A robot's rear hatch is a 1.5 mm steel sheet of about 1.4 kg that stands on its own lower edge and is held shut by magnets. At each upright side of the opening, something must carry two disc magnets, 20 mm across and 3 mm thick, close behind the hatch, and stop it from falling inward. Measured from the opening's edge, the cover and hatch are bowed to a 770 mm outer radius until 19 mm inside it. After a short flat they turn the body's corner at 100 mm radius, starting 13 mm inside. Between other fittings, 120 mm of height is free. The need is 400 a year.

A strip of 3 mm DC01 is as thick as the magnets, so the discs sit in through holes and end level with its face. It is 104 mm high and 64 mm long. Of that, 14 mm overlaps the cover from behind for welding, and 50 mm reaches into the opening as a stop for the hatch.

The magnets are centred 33 mm inside the edge, on the gentle bow. There a flat 20 mm disc departs from the curve by 10² / (2 x 770) = 0.06 mm. On the corner's radius it would be 0.5 mm, and much of the pull would be lost.

The 20.3 mm holes leave room for glue and are 70 mm apart, evenly about the middle, so the same piece turned over fits the other side. It is laser-cut flat, pressed to the cover's curve between two shaped blocks, as 64 mm is too short for plate rolls, and powder-coated with the cover.

The part in FreeCAD (millimetres):

```python
"""Jamb, drawn upright as if on the body's front end, which has the same outline as the rear; it faces +x, and z = 0 is its mid-height.

Stations run along the cover's outer face from the middle of the end. The opening's edge lies at station 276, and lower stations are inside the opening.
"""

import math
import FreeCAD as App
import Part
from FreeCAD import Vector

LENGTH = 900
WIDTH = 650
BOW_R, CORNER_R = 770, 100
EASE = 6  # flat between bow and corner, where the rolls are reset as they bend the cover
SKIN = 1.5  # cover sheet
JAMB_T = 3
JAMB_S = (226, 290)
JAMB_H = 104
MAGNET_D, MAGNET_S, MAGNET_PITCH = 20, 243, 70
SIDES = (1, -1)  # upper and lower magnet
BOW = math.asin((WIDTH / 2 - CORNER_R) / math.hypot(BOW_R - CORNER_R, EASE)) - math.atan2(EASE, BOW_R - CORNER_R)
CORNER_X = LENGTH / 2 - BOW_R * (1 - math.cos(BOW)) - EASE * math.sin(BOW) - CORNER_R * math.cos(BOW)
S_BOW = BOW_R * BOW
S_CORNER = S_BOW + EASE
S_SIDE = S_CORNER + CORNER_R * (math.pi / 2 - BOW)


def station(s, inset=0):
    """x, y and the angle of the outward normal at a station of the front end."""
    run, side = abs(s), math.copysign(1, s)
    if run <= S_CORNER:
        angle, past = min(run / BOW_R, BOW), max(run - S_BOW, 0)
        x, y, radius = LENGTH / 2 - BOW_R, 0, BOW_R
    else:
        angle, past = min(BOW + (run - S_CORNER) / CORNER_R, math.pi / 2), max(run - S_SIDE, 0)
        x, y, radius = CORNER_X, WIDTH / 2 - CORNER_R, CORNER_R
    x += (radius - inset) * math.cos(angle) - past * math.sin(angle)
    y += (radius - inset) * math.sin(angle) + past * math.cos(angle)
    return x, side * y, side * angle


def on_skin(s, z, inset=0):
    """The place of a fitting on the front end: its z points outward, its y up."""
    x, y, angle = station(s, inset)
    along = Vector(-math.sin(angle), math.cos(angle), 0)
    outward = Vector(math.cos(angle), math.sin(angle), 0)
    return App.Placement(Vector(x, y, z), App.Rotation(along, Vector(0, 0, 1), outward, "ZXY"))


def skin_edges(start, end, inset):
    knots = [k for k in (-S_SIDE, -S_CORNER, -S_BOW, S_BOW, S_CORNER, S_SIDE) if start < k < end]
    edges = []
    for a, b in zip([start, *knots], [*knots, end]):
        stations = [station(s, inset) for s in (a, (a + b) / 2, b)]
        p, q, r = (Vector(x, y, 0) for x, y, angle in stations)
        straight = abs(stations[0][2] - stations[2][2]) < 1e-9
        edges.append((Part.LineSegment(p, r) if straight else Part.Arc(p, q, r)).toShape())
    return edges


def strip(start, end, outer, inner, z=0):
    """The section of a wall that follows the skin between two stations and two insets."""
    ends = []
    for s in (start, end):
        p, q = (Vector(*station(s, inset)[:2], 0) for inset in (outer, inner))
        ends.append(Part.LineSegment(p, q).toShape())
    edges = skin_edges(start, end, outer) + skin_edges(start, end, inner) + ends
    return Part.Face(Part.Wire(Part.sortEdges(edges)[0])).translated(Vector(0, 0, z))


def wall(start, end, low, high, outer=0, inner=SKIN):
    """Sheet that follows the skin between two stations and two heights."""
    return strip(start, end, outer, inner, low).extrude(Vector(0, 0, high - low))


def pierce(shape, places, diameter):
    drill = Part.makeCylinder(diameter / 2, 20, Vector(0, 0, -10))
    for place in places:
        shape = shape.cut(drill.transformed(place.toMatrix()))
    return shape


jamb = wall(*JAMB_S, -JAMB_H / 2, JAMB_H / 2, SKIN, SKIN + JAMB_T)
jamb = pierce(jamb, [on_skin(MAGNET_S, side * MAGNET_PITCH / 2) for side in SIDES], MAGNET_D + 0.3)

result = jamb
Part.show(result)
```
